This ring joins three turning parts of a robot arm's joint: an output hub with a 20 mm nose, the inner ring of a bearing of 50 mm bore, and the flexspline of a strain wave reducer. The hub's shoulder round the nose is faced to lie 0.02 mm ahead of the bearing's rear face, so that the ring seats on both. From the bearing's rear face, the flexspline's 40 mm boss begins 5 mm back, with eight M5 screws and, midway between them, four 4 mm dowels on a 30 mm circle that pass into the hub; its thin flexing wall starts 0.4 mm behind the boss's face and spreads to 63 mm across, and the bearing's fixed outer ring begins at 65 mm. The ring must pass 176 N m at peak. Two joints in each robot have one, so 200 a year.

The ring is turned to 57 mm, so it grips 3.5 mm of the bearing's inner ring all round and stays well inside the fixed one. Its 20 mm bore centres on the hub's nose.

It is 5 mm thick under the flexspline's boss but only 4 mm outside it. That 1 mm step leaves 1.4 mm to the flexing wall, which must not rub.

Friction carries most of the torque. Eight M5 screws at about 9 kN each, with 0.15 friction at 15 mm radius, hold 8 × 9,000 × 0.15 × 0.015 = 162 N m when clean and dry. The dowels take the rest. They share the screws' circle, and only 1.1 mm of metal stays between a dowel hole and the next screw hole. That thin web is why I use 7075.

The dowel holes come last: ring, hub and flexspline are screwed together and reamed as one, so all four pins bear.

CAD program (OpenSCAD, mm):

```openscad
// Clamp ring 25. z = 0 is the hub's output face; the bearing's rear face lies at z = -18, and the flexspline's boss begins at z = -23.

$fn = 96;

CLEAR = 5.5; // for M5
RETAINER_Z = -5;
BOSS_DOWELS = 4;

bearing = [50, 80, 13];
clamp_t = 5;
boss = [40, 20, 30]; // outside, bore, bolt circle
boss_screws = 8;
boss_dowel = 4;

ring_z = RETAINER_Z - bearing[2]; // back of the output bearing
boss_z = ring_z - clamp_t; // the flexspline's boss
ring_d = bearing[0] + 7;
spigot = 1;
chamfer = 0.3;
eps = 0.01;

// Half the section of a turned piece, from [diameter, z] corners.
module section(points) {
    polygon([for (p = points) [p[0] / 2, p[1]]]);
}

// Places round the z axis.
module bolt_circle(pcd, count, start = 0) {
    for (k = [0 : count - 1])
        rotate([0, 0, start + 360 * k / count])
            translate([pcd / 2, 0, 0])
                children();
}

// A hole through the whole ring.
module drill(d) {
    translate([0, 0, boss_z - eps])
        cylinder(d = d, h = clamp_t + 2 * eps);
}

difference() {
    rotate_extrude()
        section([
            [boss[1], boss_z],
            [boss[0], boss_z],
            [boss[0], boss_z + spigot],
            [ring_d, boss_z + spigot],
            [ring_d, ring_z],
            [boss[1] + 2 * chamfer, ring_z],
            [boss[1], ring_z - chamfer]
        ]);

    bolt_circle(boss[2], boss_screws, 180 / boss_screws)
        drill(CLEAR);

    // Between the boss's screws. They take the torque that friction leaves; at 300 N/mm2 in shear the four would bear 226 N m.
    bolt_circle(boss[2], BOSS_DOWELS)
        drill(boss_dowel);
}
```
